- End stop for both faces of an air-cylinder piston. One shape has to serve both places: 3,000 a year.
- Rear place: pocket 42 mm across and 4 mm deep, with an undercut 44 mm across and 2 mm wide at its floor.
- Front place: nose 24 mm across and 4 mm high, with a half-round groove of 1 mm radius at its foot. There it may spread to 60 mm.
- Datum: the surface that it rests on. The flat aluminium face that it strikes lies 6 mm away at the end of stroke, and metal would meet after 2 mm of squeeze.
- Each stop takes 1.3 J at 0.5 m/s, in the worst case with 3,117 N still pushing; peak force about 9.2 kN.
- Air must get under the struck face when the next stroke starts.
- It has to stay in place without glue, in grease, at -10 to +60 °C.

Polyurethane of 92 Shore A is stiff enough to stop the load in 2 mm and stretches enough to snap in. I estimate 1.4 mm of squeeze in the worst blow, still to be tested.

The ring is 42 x 24 x 6 mm. A half-round bead, 1.8 mm wide, runs round both its inner and outer edge at the back: the outer one holds in the pocket, the inner one on the nose. So one moulding fits both places.

Above the beads each flank leans in by 0.5 mm, which serves as draft and as room to bulge inside the pocket. Six radial gaps, 2.5 mm wide and 1.5 mm deep, lead air across the struck face.

It is injection-moulded in a two-plate tool that parts at the crowns of the beads, so neither bead needs a slide. The gate is on the hidden back and is cut flush.

CAD program (FreeCAD, mm):

```python
"""Buffer."""

import FreeCAD as App
import Part
from FreeCAD import Vector

LEAD = 0.5  # radius at both edges of the struck face
BUFFER_D = 42
BUFFER_BORE = 24
BUFFER_T = 6
BUFFER_TAPER = 0.5  # of each flank, as draft and as room to bulge
BUFFER_BEAD_T = 1.8  # half round
BUFFER_GAPS = 6  # let air reach the whole face
BUFFER_GAP_W = 2.5
BUFFER_GAP_DEPTH = 1.5

inner, outer, bead = BUFFER_BORE / 2, BUFFER_D / 2, BUFFER_BEAD_T / 2

p1 = Vector(inner, 0, 0)
p2 = Vector(outer, 0, 0)
p3 = Vector(outer, 0, BUFFER_BEAD_T)
p4 = Vector(outer - BUFFER_TAPER, 0, BUFFER_T)
p5 = Vector(inner + BUFFER_TAPER, 0, BUFFER_T)
p6 = Vector(inner, 0, BUFFER_BEAD_T)
section = Part.Wire([
    Part.LineSegment(p1, p2).toShape(),
    Part.Arc(p2, Vector(outer + bead, 0, bead), p3).toShape(),
    Part.LineSegment(p3, p4).toShape(),
    Part.LineSegment(p4, p5).toShape(),
    Part.LineSegment(p5, p6).toShape(),
    Part.Arc(p6, Vector(inner - bead, 0, bead), p1).toShape(),
])
buffer = Part.Face(section).revolve(Vector(0, 0, 0), Vector(0, 0, 1), 360)
buffer = buffer.makeFillet(LEAD, [e for e in buffer.Edges if e.CenterOfMass.z > BUFFER_T - 0.01])

gap = Part.makeBox(
    outer - inner + 2, BUFFER_GAP_W, BUFFER_GAP_DEPTH,
    Vector(inner - 1, -BUFFER_GAP_W / 2, BUFFER_T - BUFFER_GAP_DEPTH),
)
for i in range(BUFFER_GAPS):
    buffer = buffer.cut(gap.rotated(Vector(0, 0, 0), Vector(0, 0, 1), i * 360 / BUFFER_GAPS))

result = buffer
Part.show(result)
```
